Please design the tray that carries a spraying drone's two packs and its pump. Each pack is 193 x 77 x 66 mm and 2 kg; they lie lengthwise, side by side, under two 25 mm straps at x = ±50. Datum: craft centre, x forward, z up from the ground. Two 18 mm rails along x at y = ±130 carry it, tops at z = 420, with M4 bolts at x = ±65. From x = ±90 outward the rails sit in 23 mm tees on the legs, up to z = 422.5. M5 screws to the tank pass at (±100, ±84); its top is at z = 381 and its front end at x = 144. Round 23 mm boom clamps stand at (0, ±130), up to z = 425.

The pump, 0.36 kg, has an upright foot at x = 154 with M4 screws at y = 53 and 111, z = 324 and 368. A filler cap fills x above 140 within y = ±40. Packs are lifted and drawn out rearward under sockets at z = 506. Landing and braking: 1.8 g. 150 a year.

One folded sheet can do all of this, so I cut it by laser from 2 mm aluminium and bend it. 5052-H32 takes the 2 mm inside radius without cracking, where 6061-T6 might.

The level part reaches y = ±140 to lie on the rails, with a 26 mm notch on each side for the boom clamps. Six windows of 44 x 52 mm save weight under the packs. Slots 4 mm wide take the straps.

A lip at each end stops the packs. It is 96 mm wide, so it catches both, and 10 mm high, so a pack can be lifted over it below the sockets. The lips stand 198 mm apart, leaving room for padding. At 1.8 g two packs push with 71 N, about 9 MPa at the bend.

At the front left a 56 mm tab bends down beside the filler cap and widens to 72 x 60 mm for the pump's foot. Its 5.4 mm holes take clinch nuts, so the pump is unscrewed from the front with one key. Tumbling rounds the edges that packs and straps rub on.

CAD program (build123d, mm):

```python
"""Battery tray; x and y run from the craft's centre, and z = 0 is the underside of the level part, 420 above the ground."""

from math import radians, tan
from build123d import *

M4_CLEAR = 4.5
M5_CLEAR = 5.5
TRACK = 374
LEG_D = 18
LEG_LEAN = 13
SKID_Z = 164
SIDE_RAIL_Z = 411
TRAY_T, TRAY_SIZE, TRAY_WING, TRAY_NOTCH, TRAY_BOLT_X, TRAY_BEND_R = 2, (224, 220), (168, 280), 26, 65, 2
TRAY_Z = SIDE_RAIL_Z + LEG_D / 2
TRAY_WINDOW, TRAY_WINDOWS = (44, 52, 8), [(x, y) for x in (-56, 0, 56) for y in (-39, 39)]
TAB_X, TAB_W, TAB_BOTTOM, TAB_PLATE, CLINCH_HOLE = 152, 56, 316, (72, 60), 5.4
PACK_SIZE, PACK_Y, PAD_T = (193, 77, 66), 39, 2  # 6S 16 Ah
LIP_X, LIP_W, LIP_H, LIP_RELIEF = PACK_SIZE[0] / 2 + PAD_T + 0.5, 96, 10, 3
STRAP_W = 25
STRAP_X = 50
STRAP_SLOT = 4
TANK_SCREWS = [(x, y) for x in (-100, 100) for y in (-84, 84)]
PUMP_Y = 82
PUMP_Z = 290
PUMP_SCREWS = [(y, z) for y in (-29, 29) for z in (34, 78)]


def leg_y(z):
    """Half the distance between the legs' axes at height z."""
    return TRACK / 2 - (z - SKID_Z) * tan(radians(LEG_LEAN))


CORNERS = [(sx, sy) for sy in (-1, 1) for sx in (-1, 1)]
TRAY_BOLTS = [(sx * TRAY_BOLT_X, sy * leg_y(SIDE_RAIL_Z)) for sx, sy in CORNERS]


def ring(outside, wall):
    with BuildSketch() as sketch:
        Circle(outside / 2)
        Circle(outside / 2 - wall, mode=Mode.SUBTRACT)
    return sketch.sketch


STRAP_Y = PACK_Y + PACK_SIZE[1] / 2


def tray_outline():
    """The level part of the battery tray, with the lips and the tab as far as their bends."""
    with BuildSketch() as outline:
        Rectangle(*TRAY_SIZE)
        Rectangle(*TRAY_WING)
        with Locations((TAB_X - TRAY_BEND_R, PUMP_Y)):
            Rectangle(TAB_X / 2, TAB_W, align=(Align.MAX, Align.CENTER))
        fillet([v for v in outline.vertices() if v.X < TRAY_SIZE[0] / 2 + 1 and not (v.X > TRAY_WING[0] / 2 + 1 and v.Y > PUMP_Y)], 6)
        with Locations(*[(0, s * TRAY_WING[1] / 2) for s in (-1, 1)]):  # room for the boom's cross clamps
            SlotCenterToCenter(TRAY_NOTCH, TRAY_NOTCH, rotation=90, mode=Mode.SUBTRACT)
        with PolarLocations(LIP_X - TRAY_BEND_R, 2):
            Rectangle(TRAY_SIZE[0] / 2, LIP_W, align=(Align.MIN, Align.CENTER), mode=Mode.SUBTRACT)
            with Locations(*[(-LIP_RELIEF, s * (LIP_W + LIP_RELIEF) / 2) for s in (-1, 1)]):
                Rectangle(TRAY_SIZE[0] / 2, LIP_RELIEF, align=(Align.MIN, Align.CENTER), mode=Mode.SUBTRACT)
        with Locations(*TRAY_WINDOWS):
            RectangleRounded(*TRAY_WINDOW, mode=Mode.SUBTRACT)
        with Locations(*[(sx * STRAP_X, sy * (STRAP_Y + STRAP_SLOT / 2)) for sx, sy in CORNERS]):
            SlotCenterToCenter(STRAP_W, STRAP_SLOT, mode=Mode.SUBTRACT)
        with Locations(*TANK_SCREWS):
            Circle(M5_CLEAR / 2, mode=Mode.SUBTRACT)
        with Locations(*TRAY_BOLTS):
            Circle(M4_CLEAR / 2, mode=Mode.SUBTRACT)
    return outline.sketch


TAB_L = TRAY_Z - TRAY_BEND_R - TAB_BOTTOM


def tab_outline():
    """The tab from the end of its bend, at y = 0, down to the plate that the pump is screwed to."""
    with BuildSketch() as outline:
        Rectangle(TAB_W, TAB_L, align=(Align.CENTER, Align.MAX))
        with Locations((0, -TAB_L)):
            Rectangle(*TAB_PLATE, align=(Align.CENTER, Align.MIN))
        fillet([v for v in outline.vertices() if v.Y < -1], 3)
        with Locations(*[(y, PUMP_Z + z - TAB_BOTTOM - TAB_L) for y, z in PUMP_SCREWS]):
            Circle(CLINCH_HOLE / 2, mode=Mode.SUBTRACT)
    return outline.sketch


with BuildPart() as tray:
    level = extrude(tray_outline(), amount=TRAY_T)
    bend = Axis((TAB_X - TRAY_BEND_R, 0, -TRAY_BEND_R), (0, 1, 0))
    revolve(level.faces().sort_by(Axis.X)[-1], bend, 90)
    with BuildSketch(Plane.YZ.offset(TAB_X)):
        with Locations((PUMP_Y, -TRAY_BEND_R)):
            add(tab_outline())
    extrude(amount=TRAY_T)
    with BuildSketch(Plane.XZ):  # the lips
        with Locations((LIP_X - TRAY_BEND_R, TRAY_T + TRAY_BEND_R)):
            add(ring(2 * (TRAY_BEND_R + TRAY_T), TRAY_T))
            Rectangle(LIP_H, LIP_H, align=(Align.MIN, Align.MAX), mode=Mode.INTERSECT)
        with Locations((LIP_X, TRAY_T + TRAY_BEND_R)):
            Rectangle(TRAY_T, LIP_H - TRAY_BEND_R, align=Align.MIN)
        mirror(about=Plane.YZ)
    extrude(amount=LIP_W / 2, both=True)

result = tray.part
```
